- Job: hold the root of one drone arm between the two hub plates, so that the arm can be drawn out and replaced.
- Datum: a point on the arm's axis midway between the plates. x runs outward, z up.
- Plates: faces at z = ±19.5 mm, each with 4.5 mm holes at x ±27.5, y ±19.5. The lower one is open under the clamp, 46 × 31 mm about x 0, y 0, so that water drains, and has a fifth hole at x −27.5, y 0. The plates end at x = 34.5, where they are 50 mm wide.
- Arm: a 30 mm thin-walled carbon tube that comes in from +x and ends at x = −23. A metal end piece is bonded 70 mm deep in the tube and backs its wall there. Its head, 30.05 mm across, goes 8 mm further and takes an M4 screw from below at x = −27.5.
- A 16 × 8.4 mm plug on the arm's leads passes right through, ahead of the arm.
- Load: 90 N upward on the arm at x = 827.5.
- Outdoors, with dew and dust.
- 480 a year.

The 90 N becomes a couple between two supports. With rings at x = ±27.5, the outer one bears 90 × 855/55 = 1,400 N and the inner one 1,310 N. The clamp is therefore two 9 mm rings, joined by two 2.5 mm webs with a 22 mm hole in each to save mass. It is milled from 6061-T6 and anodised.

The bore is 30.1 mm, bored from the solid before the webs get thin. A 1 mm lip at the inner end stops the arm, and its 25 mm throat lets the plug through.

Only the outer ring is slit, on one side and last of all. The slit ends in the web's hole, so the ring can close. One of the plate's screw positions does the pinching: clearance above the slit, M4 thread below. The other three have M4 threads 10 mm deep from each face. A 4.1 mm hole in the inner ring passes the end piece's screw.

The part in OpenSCAD (millimetres):

```openscad
// Arm clamp. Two rings and two webs, which pass the arm's moment to the hub plates as push and pull; the arm slides in from +x.

$fn = 96;
eps = 0.01;

CLEAR_M4 = 4.5;  // clearance hole
PITCH_M4 = 0.7;
TUBE_PLAY = 0.1;  // a clamp's bore over its carbon tube, which is ground to +/-0.05
LEAD_IN = 0.5;
SLIT = 1.5;
SLIT_SAW_R = 25;
HUB_GAP = 39;
CLAMP_L = 64;
CLAMP_W = 48;
CLAMP_RING = 9;
CLAMP_WAIST = 36;
CLAMP_WEB = 2.5;
CLAMP_CORNER = 2;
CLAMP_WEB_HOLE = 22;
CLAMP_LIP = 1;
CLAMP_THROAT = 25;
CLAMP_SCREW_Y = 19.5;
CLAMP_THREAD = 10;
CLAMP_SAW = [8, 38];
INSIDE_R = 6.2;
CLAMP_SCREW_X = (CLAMP_L - CLAMP_RING) / 2;
CLAMP_HOLES = [for (x = [-CLAMP_SCREW_X, CLAMP_SCREW_X], y = [-CLAMP_SCREW_Y, CLAMP_SCREW_Y]) [x, y]];  // the last one pinches
TUBE_D = 30;
ARM_BORE = TUBE_D + TUBE_PLAY;
SLEEVE_SCREW_HOLE = 4.1;

top = HUB_GAP / 2;
end = CLAMP_L / 2;

module hole(d, z0, z1) {
    translate([0, 0, z0]) cylinder(d = d, h = z1 - z0);
}

// A tapped hole that runs down from z = 0, and its core hole three pitches deeper.
module blind_thread(m, pitch, depth) {
    hole(m, -depth, eps);
    hole(m - pitch, -depth - 3 * pitch, eps);
}

module rounded(size, radius) {
    offset(r = radius)
        square([size[0] - 2 * radius, size[1] - 2 * radius], center = true);
}

// Chamfers the mouth of a bore that opens upwards at z.
module lead_in(d, z) {
    translate([0, 0, z - LEAD_IN])
        cylinder(r1 = d / 2, r2 = d / 2 + LEAD_IN + eps, h = LEAD_IN + eps);
}

// The slit that a saw leaves when its centre runs from start to end.
module saw_cut(start, end) {
    linear_extrude(height = SLIT, center = true)
        hull()
            for (p = [start, end])
                translate(p) circle(r = SLIT_SAW_R);
}

module clamp_outline() {
    difference() {
        rounded([CLAMP_L, CLAMP_W], CLAMP_CORNER);
        for (side = [-1, 1])
            translate([0, side * (CLAMP_WAIST + CLAMP_W) / 2])
                rounded([CLAMP_L - 2 * CLAMP_RING, CLAMP_W], INSIDE_R);
    }
}

module clamp_window() {
    rounded([CLAMP_L - 2 * CLAMP_RING, CLAMP_WAIST - 2 * CLAMP_WEB], INSIDE_R);
}

difference() {
    linear_extrude(height = HUB_GAP, center = true)
        difference() {
            clamp_outline();
            clamp_window();
        }

    rotate([90, 0, 90]) {
        hole(ARM_BORE, CLAMP_LIP - end, end + eps);
        hole(CLAMP_THROAT, -end - eps, 0);
        lead_in(ARM_BORE, end);
    }

    // it lightens both webs, and the slit ends in it
    rotate([90, 0, 0]) hole(CLAMP_WEB_HOLE, -CLAMP_W, CLAMP_W);

    for (side = [0, 1], i = [0:2])
        mirror([0, 0, side])
            translate([CLAMP_HOLES[i][0], CLAMP_HOLES[i][1], top])
                blind_thread(4, PITCH_M4, CLAMP_THREAD);

    translate(CLAMP_HOLES[3]) {
        hole(CLEAR_M4, 0, top + eps);
        hole(4, -top - eps, eps);
    }

    translate([-CLAMP_SCREW_X, 0]) hole(SLEEVE_SCREW_HOLE, -top - eps, 0);

    saw_cut([CLAMP_L, CLAMP_SAW[1]], CLAMP_SAW);
}
```
